- Joins a gripper to a robot's tool flange, so that it can be taken off and put back in the same place.
- Robot side, at 0: a flange of 125 mm with a 63 mm pilot bore, 6 deep, six M8 threads on a 100 mm circle starting at 30 degrees, and an 8 mm locating hole at 0 degrees, 50 from the axis.
- Gripper side, at 30: a flat plate, 10 thick. The six M8 screws come through it from below.
- The plate locates on two 8 mm pins at 60 and 240 degrees, and must stay on when the M8 screws are out. It has two 6.6 mm holes for that at 120 and 300 degrees. All four lie on the same 100 mm circle.
- Peak loads: 535 N m of tilting, 388 N m of twist. Light weight counts.
- 3,000 a year.

Three things share one 100 mm circle: the M8 screws, the locating pins and the screws that keep the plate on. The angles keep them apart, so a plain disc of the flange's own 125 mm is enough. I turn it from 6061-T6, then drill, ream and tap it.

A 5 mm spigot centres it in the flange's 63 mm bore with 0.04 mm of play. An 8 mm hole at 0 degrees takes a pin that only has to fix the angle. On the plate's side two more 8 mm holes take its pins, and two M6 threads hold the plate when the gripper is off.

The M8 screws pass right through, so they clamp plate, adapter and flange together and the aluminium needs no M8 threads. Tilting pulls each by at most 4 × 535 / (6 × 0.1) = 3.6 kN. Twist asks 388 / 0.05 = 7.8 kN of friction; six screws at 16 kN and a friction of 0.12 give 11.5.

A 40 mm bore takes out 0.12 kg.

CAD program (CadQuery, mm):

```python
"""Gripper adapter."""

import math
import cadquery as cq

PITCH = {6: 1}
TAP_DRILL = {6: 5}
CLEARANCE = {8: 9}
DRILL_POINT = 140
SLIP = 0.04
STOCK = 3
ADAPTER_T, PLATE_T = 30, 10
ADAPTER_D, SPIGOT_D, SPIGOT_T, BORE_D = 125, 63 - SLIP, 5, 40
EDGE = 0.8
BOLT_CIRCLE = 100
TOOL_BOLT = 8
TOOL_DOWEL_AT, TOOL_DOWEL, DOWEL_DEPTH = (50, 0), (8, 16), 8.5
ADAPTER_BOLT, ADAPTER_BOLT_LENGTH = 6, 25  # they keep the plate on its dowels when the gripper is off


def holes(places, corners):
    """Cutters of the profile corners (r, z), one at each place."""
    cutter = cq.Workplane("XZ").polyline(corners).close().revolve(360, (0, 0), (0, 1)).val()
    return places.eachpoint(lambda place: cutter.moved(place), useLocalCoordinates=True)


def drilled(places, d, depth):
    """Cutters of blind holes with a drill point."""
    point = d / 2 / math.tan(math.radians(DRILL_POINT / 2))
    return holes(places, [(0, STOCK), (d / 2, STOCK), (d / 2, -depth), (0, -depth - point)])


def tapped(places, size, reach):
    """Cutters of blind threads for screws that reach so far into them."""
    thread_depth = math.ceil(reach + 1.5 * PITCH[size])
    drill_depth = math.ceil(thread_depth + 2 * PITCH[size])
    r, core = size / 2, TAP_DRILL[size] / 2
    point = core / math.tan(math.radians(DRILL_POINT / 2))
    return holes(places, [(0, 0), (r, 0), (r, -thread_depth), (core, -thread_depth),
                          (core, -drill_depth), (0, -drill_depth - point)])


flange = cq.Workplane("XY").circle(ADAPTER_D / 2).extrude(ADAPTER_T).edges("%CIRCLE").chamfer(EDGE)
spigot = cq.Workplane("XY").circle(SPIGOT_D / 2).extrude(-SPIGOT_T).faces("<Z").edges().chamfer(EDGE)
bore = cq.Workplane("XY", origin=(0, 0, -SPIGOT_T)).circle(BORE_D / 2).extrude(SPIGOT_T + ADAPTER_T)

adapter = (
    flange.union(spigot)
    .cut(bore)
    .edges(cq.selectors.RadiusNthSelector(0))
    .chamfer(EDGE)
)

tool_face = cq.Workplane(cq.Plane(origin=(0, 0, 0), xDir=(1, 0, 0), normal=(0, 0, -1)))
plate_face = cq.Workplane("XY", origin=(0, 0, ADAPTER_T))

clearance_holes = (
    cq.Workplane("XY")
    .polarArray(BOLT_CIRCLE / 2, 30, 360, 6)
    .circle(CLEARANCE[TOOL_BOLT] / 2)
    .extrude(ADAPTER_T)
)
tool_dowel = drilled(tool_face.pushPoints([TOOL_DOWEL_AT]), TOOL_DOWEL[0], DOWEL_DEPTH)
plate_dowels = drilled(plate_face.polarArray(BOLT_CIRCLE / 2, 60, 360, 2), TOOL_DOWEL[0], DOWEL_DEPTH)
adapter_bolts = tapped(
    plate_face.polarArray(BOLT_CIRCLE / 2, 120, 360, 2), ADAPTER_BOLT, ADAPTER_BOLT_LENGTH - PLATE_T
)

result = adapter.cut(clearance_holes).cut(tool_dowel).cut(plate_dowels).cut(adapter_bolts)
```
